To grip foil against a driven rubber roller, a free-running roller 50 mm long, with a bore of 8.1 mm, turns on this part, which itself must not turn. Measured from its middle, two fixed guide pins of 4 mm diameter cross it at right angles at ±44 mm, and round each pin a spring of 7 mm outside diameter pushes it toward the driven roller with 6.7 N; it has to slide along the pins by up to 8.3 mm and tilt a little, so that the two rollers meet along their whole length. The frame's side plates stand at ±51 mm, the roller must be kept in the middle, and 300 machines a year take one each.

I let the guide pins pass straight through the axle. Two cross holes of 4.2 mm then guide it, keep it from turning and give each end its own freedom to follow the driven roller, without separate bearing blocks.

Bright bar of 8 mm runs in the roller's bore with 0.1 mm of play as bought, so its outside needs no turning. It leaves 1.9 mm of metal on each side of a cross hole. Bending is slight: at the grooves, 7 mm in diameter, 6.7 N × 18.7 mm / 33.7 mm³ = 3.7 MPa.

The grooves start 25.3 mm from the middle and take snap-on clips, which leave the roller 0.3 mm free at each end. The axle is 100 mm long: 1 mm short of each side plate, with 3.9 mm of metal beyond the holes.

It is sawn from 303 stainless, which cuts freely and needs no plating, then faced, grooved and cross-drilled.

The part in OpenSCAD (millimetres):

```openscad
// Pinch axle.

$fn = 96;

ROLLER_L = 50;
AXLE_D = 8;
AXLE_L = 100;
AXLE_HOLE = 4.2;
PINCH_X = [-44, 44];

CLIP_X = ROLLER_L / 2 + 0.3;
CLIP_D = 7;
CLIP_GROOVE = 0.95;

eps = 0.01;

module tube(d, bore, length) {
    difference() {
        cylinder(d = d, h = length);
        translate([0, 0, -eps])
            cylinder(d = bore, h = length + 2 * eps);
    }
}

module axle() {
    difference() {
        cylinder(d = AXLE_D, h = AXLE_L, center = true);

        for (z = [CLIP_X, -CLIP_X - CLIP_GROOVE])
            translate([0, 0, z])
                tube(AXLE_D + 1, CLIP_D, CLIP_GROOVE);

        for (x = PINCH_X)
            translate([0, 0, x])
                rotate([0, 90, 0])
                    cylinder(d = AXLE_HOLE, h = AXLE_D + 2 * eps, center = true);
    }
}

axle();
```
